- Front housing of a height gauge's slider; holds the display unit and keeps oil and chips off the sensor.
- Datum: main column's axis at slider mid-height; x right, y up, z toward the user, in mm.
- Slider tray: 96x58.5 about x=27, z=-14 to 15; right of x=36 its back sweeps forward on a 55 radius, to z=2 at the right end. The cover goes on from the front, past 21-wide column seats (x=0, 33; top and bottom) and a 38-high jaw seat (left, y=-3). Screws 2.2: x=-15.5, 57; y=±24.5.
- Board: front z=22.4; 2 mm screws at (-2,24), (32,24), (68,24), (-2,-12), (21,-12), (59,-17.5).
- LCD: 61x30, front z=26, centre (14.3,6); window 58.5x25x0.8; bezel 62x32x1. Two elastomer strips, 3 high, join the LCD to the board, which squeezes them to 2.5.
- Keys: x=52, 66; 7.5 wide at y=14.5, 1.5; 5.5 wide at y=-9.5. Mat holes: (59,8), (59,-4.5).
- SR44 cell: (39.3,-21.5); cap thread M14x0.75. Its contacts are soldered to the board and held down by the cover: plus at (26.3,-13.45), 0.4 thick, with an arm along the cell's upper side; minus at (25.8,-21.5), 0.3 thick.
- Data port, right side, y=-20, z=19.4: cable plug 10.6x8.5, rubber plug 11.9x9.4.
- Lock's stop pin: 4.5 wide, vertical, x=18.5, z=13.8, from above.
- 3,000 a year.

So many parts need a place here that one injection moulding in ABS pays at 3,000 a year: it forms the openings, bosses and cell thread together.

The shell has 2 mm walls and fits over the slider's tray with 0.25 mm all round. The columns are already in place when it goes on, so the slots for the column and jaw seats open toward the rear. Their sides lean 3°, so that the mould's steel faces close without scraping.

Four bosses take the cover screws from behind, which keeps the front free of screws. Six more hold the board at its height, so that it presses the LCD against the front and the key mat against two pegs. A fence leaves the LCD 0.1 mm of play a side and lines it up with its contacts.

The key holes are 0.3 mm wider than the keys and dished in front, so a fingertip can follow a key down. An 11.8 mm cradle centres the cell behind its screw cap, and the user changes it from the front. Grooves at the left edge give the thumb a hold.

The part in build123d (millimetres):

```python
"""Cover."""

from math import cos, radians, sin, tan
from build123d import *

DRAFT = 1
SPAN = 33
COLUMNS = [(0, 0), (SPAN, 0)]
COVER_W, COVER_H, COVER_X, COVER_R, WALL, GAP = 100.5, 63, 27, 3, 2, 0.25
FRONT, BACK, SWEEP_X, SWEEP_R = 28, -14, 36, 55
RIM = 15
POCKET_W = 90.5
POCKET_H = 50.5
SEAT_Y = 31.5
COLLAR_D = 21
COVER_SCREWS = [(x, y) for x in (-15.5, 57) for y in (-24.5, 24.5)]
PAD_Y, PAD_L = -3, 38  # the jaw's seat
SHUT_OFF = 3  # lean of the sides of the cover's slots, where its mould shuts steel on steel
LOCK_TURN = 24
LOCK_Y = 37
STOP_PIN = [(3, 6), (4.5, 6.8)]
STOP_AT = (-7.6, 18.5)
STOP_SEAT = 28.5
GATE_ROOM = 4
INSIDE = FRONT - WALL
SCREEN = (14.3, 6)
BEZEL = (62, 32)
BEZEL_T = 1
WINDOW = (58.5, 25)
LCD_W = 61
LCD_H = 30
BIG_KEY = 7.5
SMALL_KEY = 5.5
KEYS = [(x, y, d) for y, d in ((14.5, BIG_KEY), (1.5, BIG_KEY), (-9.5, SMALL_KEY)) for x in (52, 66)]
MAT_T = 1
MAT_PEGS = [(59, 8), (59, -4.5)]
BOARD_Z = 22.4
BOARD_SCREWS = [(-2, 24), (32, 24), (68, 24), (-2, -12), (21, -12), (59, -17.5)]
CELL_AT = (39.3, -21.5)
CELL_D = 11.6
CAP_D = 15.5
CAP_Z = 28.5
CAP_THREAD = 14
CRADLE_D, CRADLE_Z, CRADLE_TOP, CRADLE_LEAD, CRADLE_END = CELL_D + 0.2, 23.7, 25.7, 0.5, 4.3  # centres the cell
PROBE_AT = (-11.7, -20.5)
SCOOP = [(14, -21.5, FRONT), (-2, -33.5, FRONT), (7, -33.5, FRONT - 3.3)]
RIB_PITCH, RIBS = 1.6, 20
RIB_CUT = [(-24, 15), (-22.3, 15), (-22.1, 26.5), (-21, 27.6), (-19, 27.6), (-19, 29), (-24, 29)]
PORT_Y, PORT_Z, PORT = -20, 19.4, (11.5, 9)  # takes the 10.6 x 8.5 body of a five-way Mini-B plug
MINUS_CONTACT = dict(flats=[4, 11.4], bends=[3.5], radius=1, t=0.3, width=3)
PLUS_CONTACT = dict(flats=[3.6, 1.9], bends=[120], radius=0.8, t=0.4, width=4)
MINUS_AT = (CELL_AT[0] - 15.5, CELL_AT[1])
PLUS_AT = (CELL_AT[0] - 13, CELL_AT[1] + CELL_D / 2 + 3.75)
CONTACT_FEET = [(PLUS_AT[0], PLUS_AT[1] - 1.5), (MINUS_AT[0] + 2, MINUS_AT[1])]
SHANK = 9
JAW_X = -24
UP, DOWN = (Align.CENTER, Align.CENTER, Align.MIN), (Align.CENTER, Align.CENTER, Align.MAX)
CUT = Mode.SUBTRACT


def polar(r, angle):
    return r * cos(radians(angle)), r * sin(radians(angle))


def section(points, plane=Plane.XZ):
    with BuildSketch(plane) as sketch:
        with BuildLine():
            Polyline(points, close=True)
        make_face()
    return sketch.sketch


def posts(places, d, top, foot, draft=DRAFT):
    """Drafted round posts, d across at their free end."""
    grown = d / 2 + abs(top - foot) * tan(radians(draft))
    with BuildPart() as part, Locations([(x, y, min(top, foot)) for x, y in places]):
        Cone(*((grown, d / 2) if top > foot else (d / 2, grown)), abs(top - foot), align=UP)
    return part.part


def housing(inset, top):
    """The drafted box of the cover, or one that nests in it."""
    with BuildPart() as part:
        with BuildSketch(Plane.XY.offset(BACK)), Locations((COVER_X, 0)):
            Rectangle(COVER_W - 2 * inset, COVER_H - 2 * inset)
        extrude(amount=top - BACK, taper=DRAFT)
        fillet(part.edges().group_by(Axis.Z)[1], max(COVER_R - inset, 1))
    return part.part


def behind(inset=0):
    """All that lies behind the housing's back, which sweeps forward on the right."""
    r, z = SWEEP_R - inset, BACK + inset
    with BuildPart() as part:
        with BuildSketch(Plane.XZ):
            with BuildLine():
                arc = JernArc((SWEEP_X, z), (1, 0), r, 55)
                Polyline(arc @ 1, (150, (arc @ 1).Y), (150, -80), (-80, -80), (-80, z), arc @ 0)
            make_face()
        extrude(amount=COVER_H, both=True)
    return part.part


def arches(d, back, lean=DRAFT):
    """A round top about each column, with drafted legs toward the back."""
    x, y = polar(d / 2, lean)
    foot = x + (y - back) * tan(radians(lean))
    with BuildSketch() as sketch, Locations(COLUMNS):
        Circle(d / 2)
        Polygon((-foot, back), (foot, back), (x, y), (-x, y), align=None)
    return sketch.sketch


def collar_seats(grow, reach):
    """The raised seats of the four collars, which fill slots in the cover."""
    with BuildPart() as part:
        with BuildSketch(Plane.XZ.offset(reach)):
            add(arches(COLLAR_D + 2 * grow, BACK, SHUT_OFF))
        extrude(amount=POCKET_H / 2 + 2 - reach)
        mirror(about=Plane.XZ)
    return part.part


def jaw_pad(grow, reach):
    with BuildPart() as part:
        with BuildSketch(Plane.XY.offset(BACK)), Locations((reach, PAD_Y)):
            Rectangle(COVER_X - POCKET_W / 2 - 0.5 - reach, PAD_L + 2 * grow, align=(Align.MIN, Align.CENTER))
        extrude(amount=SHANK / 2 + grow - BACK, taper=DRAFT)
        with BuildSketch(Plane.YZ), Locations((PAD_Y, BACK)):
            Trapezoid(PAD_L + 2 * grow, RIM - BACK, 90 - SHUT_OFF, align=(Align.CENTER, Align.MIN))
        extrude(amount=-COVER_W, mode=Mode.INTERSECT)
    return part.part


def scoop(sink):
    return Solid.extrude(Face(Wire.make_polygon([(x, y, z - sink) for x, y, z in SCOOP])), (COVER_W, 0, 0))


def cover_room(wall):
    with BuildPart() as part:
        add(housing(wall, FRONT - wall))
        add(scoop(wall), mode=CUT)
    return part.part


def cover_slots():
    return [collar_seats(GAP, SEAT_Y + 2), jaw_pad(GAP, JAW_X - 2)]


LOCK_AXIS = Pos(SPAN, LOCK_Y, 0) * Rot(0, -LOCK_TURN, 0)
STOP = LOCK_AXIS * Pos(STOP_AT[0], STOP_SEAT - LOCK_Y, STOP_AT[1]) * Rot(-90, 0, 0)
PORT_FACE = Pos(COVER_X + COVER_W / 2, PORT_Y, BACK) * Rot(0, -DRAFT, 0) * Pos(0, 0, PORT_Z - BACK) * Plane.YZ.location

with BuildPart() as part:
    add(housing(0, FRONT))
    fillet(part.edges().group_by(Axis.Z)[-1], 1.5)
    add(scoop(0), mode=CUT)
    for room in (cover_room(WALL), behind(), *cover_slots()):
        add(room, mode=CUT)
    with BuildPart(mode=Mode.PRIVATE) as groove:
        with BuildSketch(Plane.YZ), Locations((0, FRONT)):
            Trapezoid(RIB_PITCH / 2, FRONT - RIB_CUT[0][1] + 1, 89.4, rotation=180, align=(Align.CENTER, Align.MIN))
        extrude(amount=-COVER_W)
        extrude(section(RIB_CUT), RIB_PITCH, both=True, mode=Mode.INTERSECT)
    with Locations((0, SCREEN[1])), GridLocations(0, RIB_PITCH, 1, RIBS):  # thumb grip
        add(groove.part, mode=CUT)
    for margin, taper, mode in ((2.6, DRAFT, Mode.ADD), (0.2, -DRAFT, CUT)):  # fence round the LCD
        with BuildSketch(Plane.XY.offset(INSIDE)), Locations(SCREEN):
            Rectangle(LCD_W + margin, LCD_H + margin)
        extrude(amount=-3, taper=taper, mode=mode)
    for places, z, end in ((COVER_SCREWS, RIM, INSIDE - 0.6), (BOARD_SCREWS, BOARD_Z, INSIDE + 0.9)):  # screw bosses
        add(posts(places, 4.6, z, INSIDE + 0.5, 0.5))
        add(posts(places, 1.6, end, z, 0.5), mode=CUT)
    for at, contact in zip(CONTACT_FEET, (PLUS_CONTACT, MINUS_CONTACT)):
        add(posts([at], 2, BOARD_Z + contact["t"], INSIDE + 0.5))
    add(posts(MAT_PEGS, 3.4, BOARD_Z + MAT_T - 0.1, INSIDE))
    add(posts(MAT_PEGS, 1.9, BOARD_Z + 0.1, INSIDE))
    with Locations((*SCREEN, FRONT)):
        Box(WINDOW[0] + 0.4, WINDOW[1] + 0.4, WALL, align=DOWN, mode=CUT)
        Box(GATE_ROOM, LCD_H, WALL, align=DOWN, mode=CUT)  # clears the gate on the bezel's back, either way round
    with BuildSketch(Plane.XY.offset(FRONT)), Locations(SCREEN):
        RectangleRounded(BEZEL[0] + 0.4, BEZEL[1] + 0.4, 1.3)
    extrude(amount=-BEZEL_T, mode=CUT)
    for x, y, d in KEYS:
        with Locations((x, y, FRONT)):
            CounterSinkHole(d / 2 + 0.15, d / 2 + 1.6, WALL, 130)
    add(posts([PROBE_AT], 5, INSIDE - 1.2, INSIDE, 68))
    add(posts([PROBE_AT], 4.5, FRONT - 1.3, FRONT, 68), mode=CUT)
    add(posts([PROBE_AT], 2.5, FRONT - 0.9, FRONT - 1.3, 30))  # blank for a probe socket
    with Locations((*CELL_AT, CAP_Z)):
        Cylinder(CAP_D / 2 + 0.5, CAP_Z - CRADLE_Z, align=DOWN)
        Hole(CAP_THREAD / 2, CAP_Z - CRADLE_TOP)
    with Locations((*CELL_AT, CRADLE_TOP)):
        CounterSinkHole(CRADLE_D / 2, CRADLE_D / 2 + CRADLE_LEAD, CRADLE_TOP - BOARD_Z, 90)
    with Locations((CELL_AT[0], CELL_AT[1] + CRADLE_END, INSIDE)):  # room for the plus contact
        Box(CAP_D, 5, INSIDE - BOARD_Z, align=(Align.CENTER, Align.MIN, Align.MAX), mode=CUT)
    with Locations(STOP):
        Cylinder(STOP_PIN[1][0] / 2 + GAP, 5, align=UP, mode=CUT)
    with Locations(PORT_FACE):
        Box(*PORT, 2 * WALL + 1, mode=CUT)

result = part.part
```
